A 9 g servo turns the sensing head of a desktop kit. This part hangs the servo between two posts.

Measure from the middle of the servo's case, x across and y along it. The case is 12.2 × 22.8 mm and passes up through the part. Its ears, 2 mm thick, press against the underside, with M2 holes at y ±13.9. The posts have M3 threads at x ±23.3, y 0, and their tops are level with the ears' upper faces. The turning horn's hub starts 9.8 mm above that level, so screw heads must stay below it.

The servo stalls at 0.15 N m about its vertical shaft. The worst case is a learner who presses the horn on in place: 50 N down, possibly all on one ear. Assembly instructions may rule that out if you need them to.

We make 2,000 kits a year and can't pay for moulds. The servo should stay visible.

A laser-cut plate of 2.5 mm clear acrylic does this without tooling. With M3 heads of 2 mm on top it takes 4.5 of the 9.8 mm below the horn.

It measures 55 × 36 mm. The window is 12.6 × 23.2 mm, 0.2 mm clear of the case on each side, with R0.8 corners against cracking. The 36 mm leaves 3 mm outside each ear hole, more than the sheet's thickness. Inside, only 1.2 mm remains to the window, which the servo's own hole spacing dictates. The ear holes are slots, 4 × 2.2 mm, drawn out along the span to ease the stress beside them.

Stall puts only 0.15 / 0.0466 = 3 N sideways on each post. The 50 N push governs: 50 × 46.6 / 4 = 583 N mm over 8.75 mm³ gives 67 MPa when both ears share it, near acrylic's 70. One ear alone is worse. The instructions must therefore have the horn pressed on with the servo standing on a bench.

The model, in CadQuery:

```python
"""Servo deck."""

import cadquery as cq

SHEET = 2.5
CORNER = 3
SERVO_PLAY = 0.4
SERVO_WINDOW_R = 0.8
M3_CUT = 3.4
M2_HOLE = 2.2
DECK_W = 55
DECK_L = 36
EAR_SLOT = 4  # the ear holes are drawn out along the span, which eases the stress in their webs
DECK_HOLES = 46.6
CASE_L = 22.8
CASE_W = 12.2
EAR_HOLES = 27.8

# window for a 9 g micro servo
window = (
    cq.Workplane("XY")
    .rect(CASE_W + SERVO_PLAY, CASE_L + SERVO_PLAY)
    .extrude(SHEET)
    .edges("|Z")
    .fillet(SERVO_WINDOW_R)
)

ear_slots = (
    cq.Workplane("XY")
    .pushPoints([(0, -EAR_HOLES / 2), (0, EAR_HOLES / 2)])
    .slot2D(EAR_SLOT, M2_HOLE)
    .extrude(SHEET)
)

deck_holes = (
    cq.Workplane("XY")
    .pushPoints([(-DECK_HOLES / 2, 0), (DECK_HOLES / 2, 0)])
    .circle(M3_CUT / 2)
    .extrude(SHEET)
)

deck = (
    cq.Workplane("XY")
    .rect(DECK_W, DECK_L)
    .extrude(SHEET)
    .edges("|Z")
    .fillet(CORNER)
    .cut(window)
    .cut(ear_slots)
    .cut(deck_holes)
)

result = deck
```
